Design the rail by which a 2 kg acrylic caravan window hangs on the vehicle. All positions are from the centre of the wall strip's bead, with the window shut.

- Bead 3.6 mm in diameter, 2 mm clear round it under a hood, 545 mm free between the strip's end caps. The rail turns on it through 55 degrees in use, and through 80 degrees when the window is lifted to slide out of the strip.
- Pane flange: 566 mm long and 2.8 mm thick, top edge 10 mm below, outer face 2 mm outward. That face has a groove 3 mm wide and 1.2 mm deep, centred 15.5 mm below.
- A rubber wedge fills 2.2 mm on the flange's cabin side, from 15 to 25 mm below, and is pushed in from underneath.
- The pane must stay hung if the wedge is lost.
- A push on the open window presses the rail up along the pane, against the hood, with about 305 N, mostly near one end.
- Overall length up to 575 mm. Rain and salt.
- 10,000 a year.

One constant section does nearly everything, so this is an extrusion in 6063-T6, sawn to 570 mm and anodised.

The lip rises from the outer wall and curls 165 degrees at 2 mm inside radius, which gives 0.2 mm of play on the bead. Its 1.5 mm wall fits under the hood. If 100 mm of lip took the whole 305 N at the top of the curl, 2.75 mm off the middle of the lip's wall, it would bend with 3.05 × 2.75 / (1.5² / 6) = 22 MPa, well under yield. A mill cuts the lip back to 540 mm to clear the end caps.

The channel is 5 mm wide, for flange and wedge. A key 1.1 mm high enters the groove and carries the pane. Behind the flange a rib stands 0.4 mm off, so without the wedge 0.7 mm of key still engages. A small barb at the mouth holds the wedge in.

CAD program (CadQuery, mm):

```python
"""Hinge rail.

The origin is at mid-length, in the middle of the channel's mouth: 25 below the bead's centre and 0.5 to its cabin side.
x runs along the rail, y points outward and z up. PANE_H, GROOVE_Z and RAIL_LOW are heights above the pane's lower edge.
"""

import math

import cadquery as cq

PANE_H = 464
FORMED = 2.8
GROOVE_Z = 458.5
GROOVE_W = 3
GROOVE_R = 0.5
RAIL_L, LIP_L = 570, 540
RAIL_LOW, RAIL_H, RAIL_WALL = 449, 19, 1.5
CURL_R, CURL_UP, CURL_ANGLE = 2, 25, 165  # the lip curls over a 3.6 bead on the wall strip and under its hood, and turns 80 degrees there
RIDGE_UP = 20.5
KEY_W, KEY_H = 2.5, 1.1
GUARD_UP, GUARD_PLAY = 13.5, 0.4  # a rib that keeps the groove on the key even without the insert
BARB, BARB_UP = 0.4, 1.2  # keeps the insert in
WEDGE_GAP = 2.2
CHANNEL = FORMED + WEDGE_GAP
CHANNEL_H = PANE_H + 1.5 - RAIL_LOW
RAIL_T = CHANNEL + 2 * RAIL_WALL
CURL_OUT = CHANNEL / 2 - CURL_R
ON_FLOOR = (True, True, False)


def rounded_bar(y, z, width, height, radius):
    """A bar along the rail, centred on (y, z), with rounded long edges."""
    return (
        cq.Workplane("YZ")
        .center(y, z)
        .rect(width, height)
        .extrude(RAIL_L / 2, both=True)
        .edges("|X")
        .fillet(radius)
    )


def on_curl(radius, angle):
    """The point (y, z) at an angle on a circle about the curl's centre."""
    a = math.radians(angle)
    return CURL_OUT + radius * math.cos(a), CURL_UP + radius * math.sin(a)


def curled_lip():
    side, curl = CHANNEL / 2, CURL_R + RAIL_WALL / 2
    outer = CURL_R + RAIL_WALL
    end_y, end_z = on_curl(curl, CURL_ANGLE)
    a = math.radians(CURL_ANGLE)
    tip = (end_y - RAIL_WALL / 2 * math.sin(a), end_z + RAIL_WALL / 2 * math.cos(a))
    lip = (
        cq.Workplane("YZ")
        .moveTo(side, RAIL_H)
        .lineTo(RAIL_T / 2, RAIL_H)
        .lineTo(RAIL_T / 2, CURL_UP)
        .threePointArc(on_curl(outer, CURL_ANGLE / 2), on_curl(outer, CURL_ANGLE))
        .threePointArc(tip, on_curl(CURL_R, CURL_ANGLE))
        .threePointArc(on_curl(CURL_R, CURL_ANGLE / 2), (side, CURL_UP))
        .close()
        .extrude(LIP_L / 2, both=True)
    )
    ridge = (
        cq.Workplane("YZ")
        .center(side, RIDGE_UP)
        .circle(RAIL_WALL / 2)
        .extrude(LIP_L / 2, both=True)
    )
    return lip.union(ridge)


side = CHANNEL / 2

rail = (
    cq.Workplane("XY")
    .box(RAIL_L, RAIL_T, RAIL_H, centered=ON_FLOOR)
    .edges("|X and <Z")
    .fillet(0.5)
    .edges("|X and >Z and <Y")
    .fillet(1.2)
    .cut(cq.Workplane("XY").box(RAIL_L, CHANNEL, CHANNEL_H, centered=ON_FLOOR))
)

key = rounded_bar(side, GROOVE_Z - RAIL_LOW + GROOVE_W / 2 - KEY_W / 2 - (GROOVE_W - KEY_W) / 2 + (GROOVE_W - KEY_W) / 2 - (GROOVE_W - KEY_W) / 2 + KEY_W / 2 - GROOVE_W / 2 + (GROOVE_W - KEY_W), 2 * KEY_H, KEY_W, GROOVE_R)
guard_w = WEDGE_GAP + GUARD_PLAY
guard = rounded_bar(side - FORMED - GUARD_PLAY - guard_w / 2, GUARD_UP, guard_w, RAIL_WALL, 0.6)
barb = (
    cq.Workplane("YZ")
    .center(-side - BARB / 2, BARB_UP)
    .circle(1.5 * BARB)
    .extrude(RAIL_L / 2, both=True)
)

result = rail.union(key).union(guard).union(barb).union(curled_lip())
```
